When a drive is fitted in its tray, this spring must press on the server bay's wall, to earth the tray and stop it rattling. With no drive it stays inside the tray.

- Datum: the rail's inner face (x outward), the tray's front wall (y, negative to the rear).
- The rail is 0.8 thick. A seat in its outer face lies at x 0.3, 4.2 wide, from y −74.1 to −58.2.
- Two 1.6 mm pegs on the seat at y −68 and −63, to be staked over; heads must stay below x 0.8.
- A slot through the rail from y −58.2 to −56 and a window from y −48.5 to −24.5, both 4.6 high.
- The drive comes from the rear; its side ends at about x −0.7.
- Bay wall at x 1.6.
- 400,000 a year, two per tray.

The drive itself can work this spring. The root lies outside the rail, the blade passes in through the slot, and the tip waits 7 mm inside. An arriving drive rides up the slope and pushes the tip out by about 6.5 mm, and the knee then comes out through the window.

- Taking the blade as clamped at the window's edge, the knee moves 0.28 × 6.5 = 1.8 mm. That is 1.0 mm beyond the rail, against a 0.8 mm gap to the bay.
- It is 0.2 mm hard 301 stainless, stamped in a progressive die with bends across the grain. Stress is 3Etδ/2L² = about 920 MPa over 20 mm, so softer strip would set. Even in hard strip, set must be tested.
- At 4 mm wide it clears the seat by 0.1 mm a side.
- Holes of 1.7 mm fit the pegs. Two shallow dimples mark the root.

The model, in CadQuery:

```python
"""Side spring. A drive pushes its tip out, and its knee then stands through the rail's window against the bay."""

import cadquery as cq

SHEET = 0.8
LEAF_Z = -2.5
SEAT_H = 0.5
PEG_HOLE = 1.7
LEAF_PEGS = [(-68, LEAF_Z), (-63, LEAF_Z)]
LEAF_T, LEAF_R, LEAF_W = 0.2, 0.8, 4
SEAT_X = SHEET - SEAT_H
LEAF_PATH = [(SEAT_X + LEAF_T / 2, -73.7), (SEAT_X + LEAF_T / 2, -57.6), (-LEAF_T / 2, -56.6), (-LEAF_T / 2, -39),
             (-6.6, -30), (-7.1, -28.3)]
MARK_Y, MARK_D, MARK_H = (-71.5, -60), 1, 0.1


def rounds(x, spots, diameter, height, taper=0):
    """Round pegs that stand on a plane."""
    return cq.Workplane("YZ", origin=(x, 0, 0)).pushPoints(spots).circle(diameter / 2).extrude(height, taper=taper)


def bent(plane, path, thickness, radius):
    """The section of a bent strip, from its middle line and inside radius."""
    points = [cq.Vector(x, y) for x, y in path]
    ways = [(q - p).normalized() for p, q in zip(points, points[1:])]
    normals = [cq.Vector(-way.y, way.x) for way in ways]
    middle = radius + thickness / 2

    def side(shift):
        """Start, bends (three points each) and end of the line beside the middle line."""
        line = [points[0] + normals[0] * shift]
        for i, corner in enumerate(points[1:-1]):
            inward = (ways[i + 1] - ways[i]).normalized()
            turn = 1 if inward.dot(normals[i]) > 0 else -1
            centre = corner + inward * (middle / abs(inward.dot(normals[i])))
            reach = middle - turn * shift
            line += [centre - d * reach for d in (normals[i] * turn, inward, normals[i + 1] * turn)]
        line.append(points[-1] + normals[-1] * shift)
        return [(p.x, p.y) for p in line]

    left, right = side(thickness / 2), side(-thickness / 2)[::-1]
    section = plane.moveTo(*left[0])
    for line in (left, right):
        for i in range(1, len(line) - 1, 3):
            section = section.lineTo(*line[i]).threePointArc(line[i + 1], line[i + 2])
        section = section.lineTo(*line[-1])
        if line is left:
            section = section.lineTo(*right[0])
    return section.close()


marks = [(y, 0) for y in MARK_Y]
leaf = (
    bent(cq.Workplane("XY", origin=(0, 0, -LEAF_W / 2)), LEAF_PATH, LEAF_T, LEAF_R)
    .extrude(LEAF_W)
    .union(rounds(SEAT_X + LEAF_T, marks, MARK_D + 2 * MARK_H, MARK_H, 45))
    .cut(rounds(SEAT_X, marks, MARK_D + 2 * MARK_H, MARK_H, 45))
    .cut(rounds(SEAT_X, [(y, 0) for y, _ in LEAF_PEGS], PEG_HOLE, LEAF_T))
)

result = leaf
```
